- Fixed axle for a road wheel in a rubber track. The wheel turns; the axle doesn't.
- Datum: the wheel's middle.
- Supports: two 4 mm steel cheeks with 13 mm holes, inner faces 91 mm inboard and 51 mm outboard.
- Bearings: two 6204 (bore 20, width 14), centres 19.3 mm to either side, with a loose 24.6 mm spacer between them. A like spacer runs from the outer bearing to the outboard cheek.
- Lip seals for a 28 mm diameter run just outside each bearing; the outer one runs on that spacer.
- The inner rings must be clamped tight.
- Load: 3.1 kN radial when one wheel stands on a stone.
- 2,400 a year, in mud and water.

Everything slides on from the outboard end, so the axle has one step. It is 28 mm thick from the inboard cheek to the inner bearing, then 20 mm to the tip. The step is the bearing's stop, and the thick part is also the inner seal's running surface. It is turned from bright 28 mm C45 bar, so no large diameter has to be cut. The bar must be ordered ground, to Ra 0.2 to 0.8 µm: merely drawn, it can be too rough for the seal's lip, and would wear it and let water in.

The two bearings pass on 3.1 kN. The inner one sees the larger moment: 1.13 kN × 71.5 mm = 81 N m on a 20 mm section of 785 mm³, or 103 MPa.

Both ends are tapped M12, 26 mm deep, for screws through the cheeks. The axle is 141.2 mm long, and its tip ends 0.5 mm short of the outer spacer's far end. The outboard screw therefore pulls on the spacer and bearing rings, not on the axle's end. Chamfers lead the bearings on, and their seat is held to h6, a sliding fit.

The model, in CadQuery:

```python
"""Wheel axle."""

import math
import cadquery as cq

PITCH = {3: 0.5, 4: 0.7, 5: 0.8, 6: 1, 8: 1.25, 10: 1.5, 12: 1.75, 14: 2}
TAP_DRILL = {6: 5, 8: 6.8, 10: 8.5, 12: 10.2}


def polar(radius, angle, centre=(0, 0)):
    return centre[0] + radius * math.cos(math.radians(angle)), centre[1] + radius * math.sin(math.radians(angle))


def heading(a, b):
    return math.degrees(math.atan2(b[1] - a[1], b[0] - a[0]))


PLATE_Y = 590
PLATE_T = 4
TRACK_Y = 685
BEAM_W = 150
BEAM_OUT = PLATE_Y + BEAM_W
B6204 = (20, 47, 14)
AXLE_D, AXLE_ENDS = 28, (PLATE_Y + PLATE_T + 0.2 - TRACK_Y, BEAM_OUT - PLATE_T - 0.1 - TRACK_Y)
AXLE_SPACER = (AXLE_ENDS[1] - B6204[2]) / 1.5  # one lies between the bearings, and one between the outer bearing and the cheek


def half_section(points):
    """The half section of a round piece about z, from (r, z) corners; a third number is a chamfer on that corner."""
    return cq.Workplane("XZ").polyline(broken(points)).close()


def broken(points):
    out = []
    for before, p, after in zip(points[-1:] + points, points, points[1:] + points[:1]):
        out += [polar(p[2], heading(p, q), p) for q in (before, after)] if len(p) > 2 else [p]
    return out


WHEEL_STOP = AXLE_SPACER / 2  # from the wheel's middle to each bearing's near face; a circlip in the wheel's hub, not on the axle, stops the outer ring here
WHEEL_SEAT = WHEEL_STOP + B6204[2]
TAP_DEEP = 26  # of the M12 threads in shaft ends


def tapped_hole(d, deep):
    """A blind thread down from z = 0, with the tap drill's hole and point under it."""
    core, drilled = TAP_DRILL[d] / 2, deep + 3 * PITCH[d]
    return half_section([(0, 0), (0, -drilled - 0.6 * core), (core, -drilled), (core, -deep), (d / 2, -deep), (d / 2, 0)])


AXLE_TIP = AXLE_ENDS[1] - 0.5  # short of the spacer, so that the outer bolt clamps both inner rings
WHEEL_AXLE = [(0, AXLE_ENDS[0]), (AXLE_D / 2, AXLE_ENDS[0], 0.5), (AXLE_D / 2, -WHEEL_SEAT, 1), (B6204[0] / 2, -WHEEL_SEAT), (B6204[0] / 2, AXLE_TIP, 1), (0, AXLE_TIP)]


def make_wheel_axle():
    hole = tapped_hole(12, TAP_DEEP).revolve(360, (0, 0, 0), (0, 1, 0))
    return (
        half_section(WHEEL_AXLE)
        .revolve(360, (0, 0, 0), (0, 1, 0))
        .cut(hole.rotate((0, 0, 0), (1, 0, 0), 180).translate((0, 0, AXLE_ENDS[0])))
        .cut(hole.translate((0, 0, AXLE_TIP)))
    )


result = make_wheel_axle()
```
